Requirements for the piece that two motor screws pull against inside a closed robot casing. Two such pieces serve each belt motor, which slides to tension its belt.

Datum: motor axis; y is the sliding direction.

- The motor's M8 screws stand at x = ±51.3, y = ±51.3. They pass 11 mm slots in a 15 mm aluminium plate; this piece lies behind the plate, on one side of the axis.
- The motor slides 5 mm inward and 2 mm outward, and the piece moves with it.
- Two shoulder screws, 6 mm thick with 10 mm shoulders, stand in the plate at the same x, 72 mm apart along y, centred on the middle of the travel. They must keep the piece in place when the motor is off.
- Belt pull up to 400 N; peak motor torque 10 N m.
- Room: x from 35 to 64, y within ±62.
- Nobody can reach behind the plate.
- Yearly need: 3,200.

Since no spanner reaches behind the plate, one bar carries both threads of a motor side and cannot turn. It is S355, 18 × 118 × 8 mm, cut by laser, tapped in a jig and zinc plated.

The 18 mm width bridges the 11 mm slots with 3.5 mm of bearing on each side. Eight millimetres give M8 a full diameter of thread. That is ample: belt pull and torque reaction come to 400 + 10 / 0.0725 = 538 N, so at a friction of 0.15 four screws need 3.6 kN together.

Two slots, 7 mm wide and 14 mm long, ride on the shoulder screws. Their straight part is 7 mm, the whole travel of the motor. The 10 mm shoulders leave 2 mm of play over the bar's thickness, so it slides freely until the motor screws pull it tight. Between each slot and the M8 thread 4.3 mm of steel remain.

The part in build123d (millimetres):

```python
"""Nut bar. The origin is the middle of its face away from the plate, 51.3 to one side of the motor axis; y is the sliding direction and z points to the plate."""

import functools
import math
from collections import namedtuple
from build123d import *

Metric = namedtuple("Metric", "pitch core clear head key sink")
METRIC = {3: Metric(0.5, 2.5, 3.4, 5.5, 2.5, 6.5), 4: Metric(0.7, 3.3, 4.5, 7, 3, 8), 5: Metric(0.8, 4.2, 5.5, 8.5, 4, 10),
          6: Metric(1, 5, 6.6, 10, 5, 11), 8: Metric(1.25, 6.8, 9, 13, 6, 15), 10: Metric(1.5, 8.5, 11, 16, 8, 18), 12: Metric(1.75, 10.2, 13.5, 18, 10, 20),
          16: Metric(2, 14, 17.5, 24, 14, 26), 20: Metric(2.5, 17.5, 22, 30, 17, 36)}  # ISO 261, ISO 273, ISO 4762
Motor = namedtuple("Motor", "flange body corner length spigot pcd screw plate cap gap journal shaft reach bore plugs")
BELT_MOTOR = Motor(130, 120, 64, 202, 110, 145, 8, 12, 42, 66, 30, 19, 60, 0, 0)
MOTOR_TRAVEL = (-5, 2)
NUT_BAR_W = 18
NUT_BAR_L = 118
NUT_BAR_T = 8
KEEPER_Y, KEEPER_SLOT = 36, 7  # two shoulder screws keep each nut bar on the plate when its motor is off
HERE = Location()


def up(z):
    return Pos(0, 0, z)


def polar(r, angle):
    return r * math.cos(math.radians(angle)), r * math.sin(math.radians(angle))


def grid(at, xs, ys):
    return [at * Pos(x, y) for x in xs for y in ys]


def both(size):
    return -size, size


Holes = namedtuple("Holes", "places d depth through thread thread_depth sink sink_depth above reamed pitch", defaults=(False, 0, 0, 0, 0, 0, False, 0))


def tapped(places, m, depth, through=False, spot=0, above=0):
    return Holes(places, METRIC[m].core, depth if through else depth + 3 * METRIC[m].pitch, through, m, depth, spot, 0, above)


MOTOR_SCREW_OFFSETS = both(polar(BELT_MOTOR.pcd / 2, 45)[0])
NUT_BAR_THREADS = tapped(grid(up(NUT_BAR_T), [0], MOTOR_SCREW_OFFSETS), BELT_MOTOR.screw, NUT_BAR_T, True)


def spun(*points):
    """A solid of revolution about z through (radius, z) points."""
    with BuildPart() as solid:
        with BuildSketch(Plane.XZ):
            Polygon(*[p for k, p in enumerate(points) if p != points[k - 1]], align=None)
        revolve(axis=Axis.Z)
    return solid.part


def cut(*solids):
    add(list(solids), mode=Mode.SUBTRACT)


def hole_shape(h):
    """A hole with its thread, counterbore or spot face and drill point."""
    r, top = h.d / 2, h.above + 0.5
    line = [(0, top), (h.sink / 2, top), (h.sink / 2, -h.sink_depth)] if h.sink else [(0, top)]
    line += [(h.thread / 2, line[-1][1]), (h.thread / 2, -h.thread_depth), (r, -h.thread_depth)] if h.thread else [(r, line[-1][1])]
    point = 0 if h.through or h.reamed else r * math.tan(math.radians(20))
    return spun(*line, (r, -h.depth), (0, -h.depth - point))


def drill(*patterns):
    cut(*[at * shape for h, shape in zip(patterns, map(hole_shape, patterns)) for at in h.places])


def outline(circles, grow=0):
    """A face bounded by circles (x, y, r), anticlockwise, and their tangents; a negative r is a hollow, 0 a corner."""
    circles = [(x, y, r + grow if r else 0) for x, y, r in circles]
    runs, edges = [], []
    for (x0, y0, r0), (x1, y1, r1) in zip(circles, circles[1:] + circles[:1]):
        heading = math.atan2(y1 - y0, x1 - x0) + math.asin((r0 - r1) / math.hypot(x1 - x0, y1 - y0))
        way = Vector(math.cos(heading), math.sin(heading))
        out = Vector(way.Y, -way.X)
        runs.append((Vector(x0, y0) + out * r0, Vector(x1, y1) + out * r1, way))
    for (a, b, way), (c, _, _) in zip(runs, runs[1:] + runs[:1]):
        edges += [Edge.make_line(a, b)] + ([Edge.make_tangent_arc(b, way, c)] if (c - b).length > 1e-6 else [])
    return Face(Wire(edges))


def block(x0, x1, z0, z1, r):
    """The circles of a rounded rectangle."""
    return [(x0 + r, z0 + r, r), (x1 - r, z0 + r, r), (x1 - r, z1 - r, r), (x0 + r, z1 - r, r)]


def drilled(solid, *patterns):
    with BuildPart() as part:
        add(solid)
        drill(*patterns)
    return part.part


def plate(circles, thickness, *holes):
    """A flat piece on z = 0; holes are (diameter, places)."""
    with BuildPart() as part:
        with BuildSketch():
            add(circles if isinstance(circles, Face) else outline(circles))
            for d, places in holes:
                with Locations(*[(at.position.X, at.position.Y) for at in places]):
                    Circle(d / 2, mode=Mode.SUBTRACT)
        extrude(amount=thickness)
    return part.part


def centred(length, width, r):
    return block(*both(length / 2), *both(width / 2), r)


def nut_bar_blank():
    with BuildPart() as bar:
        add(plate(centred(NUT_BAR_W, NUT_BAR_L, 6), NUT_BAR_T))
        with BuildSketch():
            with Locations(*grid(HERE, [0], both(KEEPER_Y))):
                SlotCenterToCenter(MOTOR_TRAVEL[1] - MOTOR_TRAVEL[0], KEEPER_SLOT, rotation=90)
        extrude(amount=NUT_BAR_T, mode=Mode.SUBTRACT)
    return bar.part


@functools.cache
def make_nut_bar():
    return drilled(nut_bar_blank(), NUT_BAR_THREADS)


result = make_nut_bar()
```
